This shell is the right-hand end of a toy accordion and closes its air chamber. From the centre of its open rim (x across, y outward, z up) it meets a 180 x 103 mm flange and takes a gasketed plug, 175.4 x 98.4 mm and 13 deep, held by removable 2 mm pins at x ±52.5, y 7.5, top and bottom; 2.8 mm stud posts, sealed under their heads inside, cross both sides at y 18. A valve floor at y 19 has seven 8 x 20 mm ports at 18.5 pitch, z 9.5, a 139.6 x 38.6 mm reed tray inside, clamped at x ±73, and lever-bracket screws at x ±9.25 and ±46.25, z −18. Seven 12 mm buttons rise at y 68.4 through a top sloping 16°, above a screwed cover. A grille leaning 12° is screwed over the levers. The pins share 50 N, a stud takes 90 N; 100,000 a year.

Floor, shelf and shell have to hold one another in place and keep air in, so they are one ABS moulding with 2 mm walls and 1° of draft. The main draw is along y. A slide from below hollows the shelf, where 1.2 mm ribs between the buttons stiffen the top. Small slides at the top and both sides form the pin and stud holes there. The button holes are 13.5 mm, because the buttons lean and swing.

The recess for the levers is open to the grille and downward, so the finished action can be carried in. Screw holes that border the air chamber are blind. The four for the grille lean 12° to the draw and are drilled afterwards.

The mouth flares by 0.8 mm at 15° to lead the gasket in. Under the bottom pins are wells 0.8 mm deep, where a puller gets under the heads. Two low ribs place the reed tray, and bosses beyond its ends take the clamps.

CAD program (CadQuery, mm):

```python
"""Treble case. The open rim lies at y = 0 with its centre at z = 52.5, and outward is -y."""

from math import radians, tan
import cadquery as cq

WIDTH, HEIGHT, CORNER_R, MID_Z = 180, 103, 13, 52.5
WALL = 2
RIB = 1.2
DRAFT = 1
PLAY = 0.2
SLANT = tan(radians(DRAFT))
SMALL, LARGE = 2.2, 2.9  # tapping screws
PILOT = {SMALL: 1.8, LARGE: 2.3}
BOSS, PILOT_DEPTH, BOSS_H = {SMALL: 5, LARGE: 6}, 6.8, 6.3
ROOT_Y, ROOT_Z, LEAN, SLOPE, EDGE_R = -45, 26, 12, 16, 7
KNEE_Z, KNEE_R, CHIN = 23, 15, 12  # the face turns back under the shelf
SHELF_BACK, SHELF_TIP, SHELF_HALF, SHELF_TAPER, SHELF_R, SHELF_EDGE_R = -35, -87.5, 80.5, 4, 15, 4
FLOOR_Y, BAY_HALF, BAY_TOP, SILL_Z = -19, 69, 82, 29  # recess for the action, and the sill behind the grille's foot
TIP_Z, UNDER_SLOPE, SHELF_RIB_UP = 2.3, 10, 6.6  # the shelf's underside
COVER_SCREWS = [(side * x, y) for side in (-1, 1) for x, y in ((74, -53), (46.25, -79), (27.75, -50))]
FACE = cq.Plane.XY((0, ROOT_Y, ROOT_Z)).rotated((90 - LEAN, 0, 0))
SHELF = cq.Plane.XY((0, ROOT_Y, ROOT_Z)).rotated((SLOPE, 0, 0))
UNDER = cq.Plane.XY((0, SHELF_TIP, TIP_Z)).rotated((UNDER_SLOPE, 0, 0))
GRILLE_SCREWS = [(-66, 62), (66, 62), (-75.3, 11.5), (75.3, 11.5)]
KEYS = 7
KEY_PITCH = 18.5
KEY_ALONG = 24.5
KEY_HOLE = 13.5
PIVOT_Z = 29
PORT = (8, 20)
PORT_UP = 33
BRACKET_SCREW_UP = 5.5
PORT_Z = PIVOT_Z + PORT_UP
TREBLE_NOTES = [("C4", "D4"), ("E4", "F4"), ("G4", "A4"), ("C5", "B4"), ("E5", "D5"), ("G5", "F5"), ("B5", "A5")]
PLATE_L = {"Long": 44, "Middle": 36, "Short": 36}
TONGUES = {  # size; the blade's thickness at root and tip, which gives the note; the tip's set, which 2 to 3 kPa would close
    "C3": ("Long", 0.26, 0.26, 1.1), "G3": ("Long", 0.36, 0.33, 0.55),
    "C4": ("Middle", 0.19, 0.28, 0.6), "D4": ("Middle", 0.21, 0.26, 0.5), "E4": ("Middle", 0.23, 0.22, 0.45), "F4": ("Middle", 0.24, 0.21, 0.45),
    "G4": ("Middle", 0.27, 0.21, 0.35), "A4": ("Middle", 0.29, 0.16, 0.3), "B4": ("Middle", 0.32, 0.15, 0.25), "C5": ("Middle", 0.34, 0.15, 0.25),
    "D5": ("Short", 0.16, 0.11, 0.25), "E5": ("Short", 0.18, 0.12, 0.2), "F5": ("Short", 0.19, 0.12, 0.18),
    "G5": ("Short", 0.21, 0.11, 0.15), "A5": ("Short", 0.23, 0.1, 0.12), "B5": ("Short", 0.26, 0.1, 0.1),
}
BLOCK_FLOOR = 1.8
BLOCK_WALL = 3.5
BLOCK_RIM = 2.8
BLOCK_EAR = 4
PLATE_LAP = 1.5
CLAMP_HOLE = 9.3
MOUTH = 0.8
MOUTH_ANGLE = 15
PIN_X = 52.5
PIN_Y = -7.5
PIN_WELL, PIN_WELL_DEPTH = (18, 7), 0.8  # the heads of the bottom pins stand over wells, so that a puller gets under them
PIN_CLEAR = 2.3
POST_CORE = 3.6
SNAP_Y = -18
SNAP_HOLE = 3
UP = (True, True, False)


def row(count, pitch):
    return [(i - (count - 1) / 2) * pitch for i in range(count)]


def front(y, z=MID_Z, x=0):
    """A plane across the bellows that looks toward the treble end."""
    return cq.Plane((x, y, z), (1, 0, 0), (0, -1, 0))


def back(y, z=MID_Z, x=0):
    """A plane across the bellows that looks toward the bass end."""
    return cq.Plane((x, y, z), (-1, 0, 0), (0, 1, 0))


def offset(plane, distance):
    return cq.Plane(plane.toWorldCoords((0, 0, distance)), plane.xDir, plane.zDir)


def above(plane):
    """The space on the side that the plane looks to."""
    return cq.Workplane(plane).box(2 * WIDTH, 2 * WIDTH, 2 * WIDTH, centered=UP)


def reed_size(note):
    return TONGUES[note][0]


def plate_length(notes):
    return PLATE_L[reed_size(notes[0])]


def tray_size(notes):
    return len(notes) * KEY_PITCH - BLOCK_WALL + 2 * (BLOCK_RIM + BLOCK_EAR), max(map(plate_length, notes)) + 2 * (BLOCK_RIM - PLATE_LAP)


def clamp_places(notes):
    reach = tray_size(notes)[0] / 2 + PLAY + BOSS[LARGE] / 2
    return [(reach, 0), (-reach, 0)]


KEY_X = row(KEYS, KEY_PITCH)
KEY_Y = SHELF.toWorldCoords((0, -KEY_ALONG, -WALL / 4)).y
TREBLE_SCREWS = row(KEYS - 1, KEY_PITCH)[::5] + row(2, KEY_PITCH)
TREBLE_SEAT = back(FLOOR_Y + WALL, PORT_Z)
PINS = [(x, PIN_Y) for x in (-PIN_X, PIN_X)]
PIN_SEATS = [cq.Plane((0, 0, MID_Z + side * (HEIGHT / 2 + PIN_Y * SLANT)), (side, 0, 0), (0, 0, side)) for side in (1, -1)]  # top, bottom
SNAP_SEATS = [cq.Plane((side * WIDTH / 2, SNAP_Y, MID_Z), (0, 1, 0), (side, 0, 0)) for side in (1, -1)]


def outline(inset):
    return cq.Sketch().rect(WIDTH - 2 * inset, HEIGHT - 2 * inset).vertices().fillet(CORNER_R - inset)


def tapered(y, depth, inset, draft=DRAFT):
    """The case's outline at y, drafted toward the treble end."""
    return cq.Workplane(front(y)).placeSketch(outline(inset)).extrude(depth, taper=draft)


def bosses(plane, places, diameter, height):
    """Posts that are diameter across at height above the plane, and grow toward it."""
    foot_r = diameter / 2 + height * tan(radians(DRAFT / 2))
    return cq.Workplane(plane).pushPoints(places).circle(foot_r).extrude(height, taper=DRAFT / 2)


def drills(plane, places, diameter, depth):
    """Cylinders that go down from the plane."""
    return cq.Workplane(offset(plane, -depth)).pushPoints(places).circle(diameter / 2).extrude(depth)


def block_fence(seat, notes):
    """Two low ribs that locate a reed block."""
    length, width = tray_size(notes)
    return (
        cq.Workplane(seat)
        .pushPoints([(0, y) for y in row(2, width + 2 * PLAY + RIB)])
        .box(length - 2 * BLOCK_EAR, RIB, BLOCK_FLOOR, centered=UP)
    )


def hull(inset):
    """Body of the treble case without its shelf."""
    face_y = lambda z: ROOT_Y + inset + (z - ROOT_Z) * tan(radians(LEAN))
    top, knee = MID_Z + HEIGHT, face_y(KNEE_Z)
    side = (
        cq.Workplane("YZ", origin=(-WIDTH, 0, 0))
        .polyline([(WALL, 0), (WALL, top), (face_y(top), top), (knee, KNEE_Z), (knee + KNEE_Z * tan(radians(CHIN)), 0)])
        .close()
        .extrude(2 * WIDTH)
        .edges("<Y")
        .fillet(KNEE_R - inset)
    )
    return (
        tapered(0, -SHELF_TIP, inset)
        .intersect(side)
        .edges()
        .filter(lambda e: e.BoundingBox().ymax < -1 and abs(e.Center().x) + abs(e.Center().z - MID_Z) > HEIGHT / 2.5)
        .fillet(EDGE_R - inset)
    )


def shelf_plan(inset):
    half = lambda y: SHELF_HALF - inset + (y - SHELF_TIP) * tan(radians(SHELF_TAPER))
    tip, rear = SHELF_TIP + inset, SHELF_BACK
    return (
        cq.Sketch()
        .polygon([(-half(rear), rear), (-half(tip), tip), (half(tip), tip), (half(rear), rear), (-half(rear), rear)])
        .vertices("<Y")
        .fillet(SHELF_R - inset)
    )


def shelf(inset):
    return (
        cq.Workplane("XY")
        .placeSketch(shelf_plan(inset))
        .extrude(2 * ROOT_Z, taper=DRAFT)
        .cut(above(offset(SHELF, -inset)))
        .faces(">Z")
        .edges("not >Y")
        .fillet(SHELF_EDGE_R - inset)
    )


def bay(grow):
    # Recess for the action: open to the grille, and downward for loading the levers
    y, top, reach = FLOOR_Y + grow, BAY_TOP + grow, FLOOR_Y - ROOT_Y + EDGE_R
    room = (
        cq.Workplane("YZ", origin=(-WIDTH / 2, 0, 0))
        .polyline([(y + ROOT_Z * SLANT, 0), (y, ROOT_Z), (y, top), (y - reach, top + reach * SLANT), (y - reach, 0)])
        .close()
        .extrude(WIDTH)
    )
    for side in (-1, 1):
        room = room.cut(above(cq.Plane((side * (BAY_HALF + grow), FLOOR_Y, BAY_TOP), normal=(side, SLANT, SLANT))))
    return room


def pin_wells(height):
    return cq.Workplane(offset(PIN_SEATS[1], -PIN_WELL_DEPTH)).pushPoints(PINS).slot2D(*PIN_WELL).extrude(height)


def ports(places):
    return (
        cq.Workplane(front(FLOOR_Y + WALL, PORT_Z))
        .pushPoints([(x, 0) for x in places])
        .rect(*PORT)
        .extrude(WALL)
        .edges("|Y")
        .fillet(WALL)
    )


clamps = clamp_places(TREBLE_NOTES)
bracket_screws = [(x, 0) for x in TREBLE_SCREWS]

# in the air chamber
fittings = bosses(offset(TREBLE_SEAT, ROOT_Y - FLOOR_Y), clamps, BOSS[LARGE], BLOCK_FLOOR + FLOOR_Y - ROOT_Y)
for x, up in GRILLE_SCREWS:
    point = FACE.toWorldCoords((x, up, -2 * WALL))
    fittings = fittings.union(bosses(back(point.y - 2 * WALL, point.z, point.x), [(0, 0)], 2 * SMALL, 4 * WALL))
fittings = (
    fittings.intersect(hull(WALL / 2).cut(bay(WALL / 2)))
    .union(bosses(back(FLOOR_Y + WALL, PIVOT_Z + BRACKET_SCREW_UP), bracket_screws, BOSS[SMALL], BOSS_H))
    .union(block_fence(TREBLE_SEAT, TREBLE_NOTES))
)

# ribs between the buttons, and posts for the shelf cover
posts = (
    cq.Workplane("XY", origin=(0, 0, ROOT_Z))
    .pushPoints([(x, SHELF_TIP + WALL / 2 + (ROOT_Y - SHELF_TIP) / 2) for x in row(KEYS - 1, KEY_PITCH)])
    .rect(RIB, ROOT_Y - SHELF_TIP)
    .extrude(-ROOT_Z, taper=DRAFT / 2)
    .intersect(above(offset(UNDER, SHELF_RIB_UP)))
    .union(bosses(cq.Plane.XY((0, 0, ROOT_Z)).rotated((0, 180, 0)), COVER_SCREWS, BOSS[SMALL], ROOT_Z))
    .cut(above(offset(SHELF, -WALL)))
    .intersect(above(offset(UNDER, WALL)))
    .cut(bosses(cq.Plane.XY(), COVER_SCREWS, PILOT[SMALL] - 0.3, ROOT_Z))
)

keyboard = (
    shelf(0)
    .intersect(above(UNDER))
    .cut(shelf(WALL))
    .cut(hull(0))
    .union(posts)
    .cut(cq.Workplane("XY").pushPoints([(x, KEY_Y) for x in KEY_X]).circle(KEY_HOLE / 2).extrude(ROOT_Z))
)

sill = (
    cq.Workplane(offset(FACE, -WALL))
    .box(2 * (BAY_HALF + WALL), 4 * WALL, WALL, centered=UP)
    .intersect(above(offset(SHELF, -WALL)))
    .cut(above(cq.Plane.XY((0, 0, SILL_Z))))
)

case = (
    hull(0)
    .cut(hull(WALL).cut(bay(WALL)))
    .cut(bay(0))
    .union(fittings)
    .union(keyboard)
    .union(sill)
    .cut(ports(KEY_X))
    .cut(drills(back(FLOOR_Y + PILOT_DEPTH, PIVOT_Z + BRACKET_SCREW_UP), bracket_screws, PILOT[SMALL], PILOT_DEPTH))
    .cut(drills(offset(TREBLE_SEAT, BLOCK_FLOOR), clamps, PILOT[LARGE], CLAMP_HOLE))
    .cut(bosses(offset(TREBLE_SEAT, ROOT_Y - FLOOR_Y), clamps, POST_CORE - 0.4, BLOCK_FLOOR + FLOOR_Y - ROOT_Y - CLAMP_HOLE - WALL))
    .cut(tapered(0, 2 * WALL, WALL - MOUTH, MOUTH_ANGLE))
    .cut(pin_wells(WALL))
)
for seat in PIN_SEATS:
    case = case.cut(drills(offset(seat, WALL), PINS, PIN_CLEAR, 3 * WALL))
for seat in SNAP_SEATS:
    case = case.cut(drills(seat, [(0, 0)], SNAP_HOLE, 2 * WALL))
case = case.cut(drills(FACE, GRILLE_SCREWS, PILOT[SMALL], PILOT_DEPTH - 1))

result = case
```
